Pilots fit their own video antennas to our quadcopter. Design the holder for the right one. It bolts to the flat outer face of the camera cage and should bend in a crash, then spring back.

Datum is the front M2 screw on that face. The second M2 screw is 26.5 mm behind and 2.2 mm below. Between them, 18.8 mm behind and 3.1 mm below, a soft damper's head stands out by 2.2 mm; it is 5.4 mm across and must stay free. An air scoop's top edge lies 9.9 mm below the datum.

The antenna's stem is 3.5 mm thick with a thin lead at its lower end. Its axis leaves the face about 9 mm behind and 1.5 mm above the datum, and points backward, rising 37 degrees in side view and leaning 25 degrees outward. The stem itself starts above the face's top edge, which lies 3 mm above the datum. The owner pushes it in without tools. 10,000 a year.

Bending and returning calls for TPU, in a hard grade so that the antenna does not wave about. It is injection moulded.

The base is a plate 2.6 mm thick along the cage, with recesses down to 1.2 mm. Its lower edge stays about 1.5 mm above the scoop. Both screws pass through 2.2 mm holes, and a 6 mm hole leaves 0.3 mm all round the damper's head.

From it an arm 7.2 mm wide and about 3.8 mm thick rises at the asked 37 and 25 degrees. A groove 3.6 mm wide, open toward the inside, takes the stem. Two lips partly close it, 1.8 mm apart: the lead passes between them, then the stem slides in behind. Their crests are meant to stand about 0.3 mm into the stem's space and grip it, and a ramp at each end lets it in. As drawn they stand 0.6 mm in, twice the squeeze meant for a push by hand: the arm's lean leaves 2.6 mm between crest and groove floor, where the stem needs 3.25 mm. Before the mould is cut, the crest's depth, the last value of LIP_DEPTHS, must go from 0.1 to -0.25. A window in the arm's back lets the mould reach the lips from behind.

The model, in FreeCAD:

```python
"""Right antenna holder. x points outward, y forward and z up; the datum, the front screw on the cage's face, is at (14.6, 53.4, 44.3)."""

import math
import FreeCAD as App
import Part
from FreeCAD import Vector

DRAFT = 1.0
M2_CLEAR = 2.2
CHEEK_IN = 12.3
CHEEK_OUT = 14.6
UPPER_SCREW = (53.4, 44.3)
SIDE_SCREW = (26.9, 42.1)
HOLDER_X, HOLDER_WEB = 17.2, 1.2
HOLDER = [(59.2, 45.4), (58.4, 47.2), (47, 48.8), (44, 47.5), (25.4, 47.5), (23.3, 42), (27.5, 35.9), (45, 35.9), (49.3, 40.6), (54, 40)]
HOLDER_RECESSES = [[(39.3, 44.9), (30.5, 44.9), (31.6, 35), (41.2, 35)], [(47.7, 50), (46.4, 50), (49.2, 39), (50.5, 39)]]
ARM_ROOT, ARM_RISE, ARM_SPLAY, ARM_L, ARM_W, ARM_T, STEM_D = (13.0, 45.2, 45.2), 37.0, 25.0, 18.0, 7.2, 4.2, 3.6
ARM_BEVEL, ARM_WINDOW, LIPS, LIP_GAP = 1.6, (7.4, 15.8), (9, 13.6), 1.8  # the lead passes between the lips, the stem slides in behind them
LIP_DEPTHS, LIP_RAMP = (-1.7, -0.7, 0.1), 1.4  # back, foot and crest, measured along x: the crests stand 0.6 into a 3.5 stem
DAMPER_HEAD = 5.4
SIDE_DAMPER = (34.6, 41.2)
SIDE = App.Placement(Vector(0, 0, 0), App.Rotation(Vector(0, 1, 0), Vector(0, 0, 1), Vector(1, 0, 0), "ZXY"))  # outlines in (y, z), raised along x
ARM = App.Placement(Vector(*ARM_ROOT), SIDE.Rotation * App.Rotation(Vector(0, 0, 1), 180 - ARM_RISE))


def whole(half):
    """The closed outline of which this is the right half."""
    return [*half, *[(-p[0], *p[1:]) for p in reversed(half)]]


def oblong(u0, u1, v0, v1, radius=0):
    return [(u0, v0, radius), (u1, v0, radius), (u1, v1, radius), (u0, v1, radius)]


def joined(runs):
    """A wire of arcs (start, middle, end) and sharp corners (point,), with straight lines between them."""
    edges = []
    for run, following in zip(runs, runs[1:] + runs[:1]):
        if len(run) == 3:
            edges.append(Part.Arc(*run).toShape())
        edges.append(Part.LineSegment(run[-1], following[0]).toShape())
    return Part.Wire(edges)


def outline(corners, grow=0.0, height=0.0):
    """The wire through corners at that height, moved outward by grow."""
    if sum(a[0] * b[1] - b[0] * a[1] for a, b in zip(corners, corners[1:] + corners[:1])) < 0:
        corners = corners[::-1]
    points, runs = [Vector(c[0], c[1], height) for c in corners], []
    for k, (corner, point) in enumerate(zip(corners, points)):
        into, out = (point - points[k - 1]).normalize(), (points[(k + 1) % len(points)] - point).normalize()
        turn = math.atan2(into.cross(out).z, into.dot(out))
        outward = Vector(into.y + out.y, -into.x - out.x, 0).normalize()
        point = point + outward * (grow / math.cos(turn / 2))
        if len(corner) > 2 and corner[2]:
            radius = math.copysign(corner[2], turn) + grow
            leg = radius * math.tan(turn / 2)
            runs.append((point - into * leg, point - outward * (radius / math.cos(turn / 2) - radius), point + out * leg))
        else:
            runs.append((point,))
    return joined(runs)


def drafted(shape, start, end, draft, plane):
    """An outline raised from start to end along the plane's normal; it narrows by the draft, or widens if that is negative."""
    first = outline(shape, 0, start)
    if draft:
        last = outline(shape, -(end - start) * math.tan(math.radians(draft)), end)
        solid = Part.makeLoft([first, last], True, True)
    else:
        solid = Part.Face(first).extrude(Vector(0, 0, end - start))
    return solid.transformed(plane.toMatrix())


def post(at, diameter, start, end, draft):
    """A drafted round boss or core pin along x, of that diameter at its start."""
    base, axis = Vector(start, *at), Vector(1, 0, 0)
    if not draft:
        return Part.makeCylinder(diameter / 2, end - start, base, axis)
    return Part.makeCone(diameter / 2, diameter / 2 - (end - start) * math.tan(math.radians(draft)), end - start, base, axis)


def across_arm(profile, half):
    """A profile (along, depth), leaning outward by the splay, drawn across the arm to half on each side."""
    lean = math.tan(math.radians(ARM_SPLAY))
    points = [ARM.multVec(Vector(s, -half, depth + s * lean)) for s, depth in profile]
    face = Part.Face(Part.makePolygon(points + points[:1]))
    return face.extrude(ARM.Rotation.multVec(Vector(0, 2 * half, 0)))


def arm_layer(inner, outer):
    """The layer of an antenna holder's arm between two depths; it leans outward by the splay."""
    return across_arm([(-4, inner), (30, inner), (30, outer), (-4, outer)], ARM_W / 2 + 1)


def along_arm(section, start):
    """A section (across, depth), drawn out from start to beyond the arm's tip."""
    lean = math.tan(math.radians(ARM_SPLAY))
    plane = ARM * App.Placement(Vector(start, 0, start * lean), SIDE.Rotation)
    solid = Part.Face(outline(section)).extrude(Vector(0, lean, 1) * (ARM_L + 4 - start))
    return solid.transformed(plane.toMatrix())


def stem_groove():
    """The channel for the video antenna's stem, open to the inside."""
    r = STEM_D / 2
    return along_arm(whole([(r + 0.3, -4), (r, ARM_T - 1.2, r - 0.2)]), 1)


def arm_window():
    """The window in the arm's back, down to the lips, whose crests have a ramp at each end."""
    _, foot, crest = LIP_DEPTHS
    floor = [(0, foot), (LIPS[0], foot), (LIPS[0] + LIP_RAMP, crest), (LIPS[1] - LIP_RAMP, crest), (LIPS[1], foot), (ARM_L, foot), (ARM_L, 9), (0, 9)]
    over_lips = across_arm(floor, ARM_W)
    return drafted(oblong(*ARM_WINDOW, -STEM_D / 2 - 0.25, STEM_D / 2 + 0.25, 0.8), 2, 18, -DRAFT, ARM).common(over_lips)


def make_right_antenna_holder():
    half = ARM_W / 2
    holder = drafted(HOLDER, CHEEK_OUT, HOLDER_X, 6, SIDE)
    holder = holder.cut([drafted(recess, CHEEK_OUT + HOLDER_WEB, HOLDER_X + 1, -8, SIDE) for recess in HOLDER_RECESSES])
    shape = [(-1, -half + 0.6), (0, -half), (ARM_L + 2.4, -half + 0.5), (ARM_L + 2.8, -half + 2), (ARM_L - 0.8, half - 0.3), (0, half), (-2, half - 1.2)]
    section = whole([(half + 0.1, 0), (half + 0.1, ARM_T - ARM_BEVEL), (half - ARM_BEVEL, ARM_T)])
    holder = holder.fuse(drafted(shape, CHEEK_OUT - ARM_ROOT[0], 18, DRAFT, ARM).common(along_arm(section, -4)))
    holder = holder.fuse(drafted(oblong(35.8, 39.4, HOLDER[3][1] - 1, HOLDER[3][1]), CHEEK_OUT, HOLDER_X - 0.3, 0, SIDE))  # fills the nook under the arm
    holder = holder.cut(stem_groove())
    for side in (1, -1):
        lip = drafted(oblong(*LIPS, side * LIP_GAP / 2, side * (half - 0.5)), 0, 9, 0, ARM)
        holder = holder.fuse(lip.common(arm_layer(LIP_DEPTHS[0], 0.3)))
    holder = holder.cut(arm_window())
    holder = holder.cut([post(at, M2_CLEAR, CHEEK_IN, HOLDER_X + 1, 0) for at in (UPPER_SCREW, SIDE_SCREW)])
    holder = holder.cut(post(SIDE_DAMPER, DAMPER_HEAD + 0.6, CHEEK_OUT, HOLDER_X + 1, -3))
    return holder.removeSplitter()


result = make_right_antenna_holder()
Part.show(result)
```
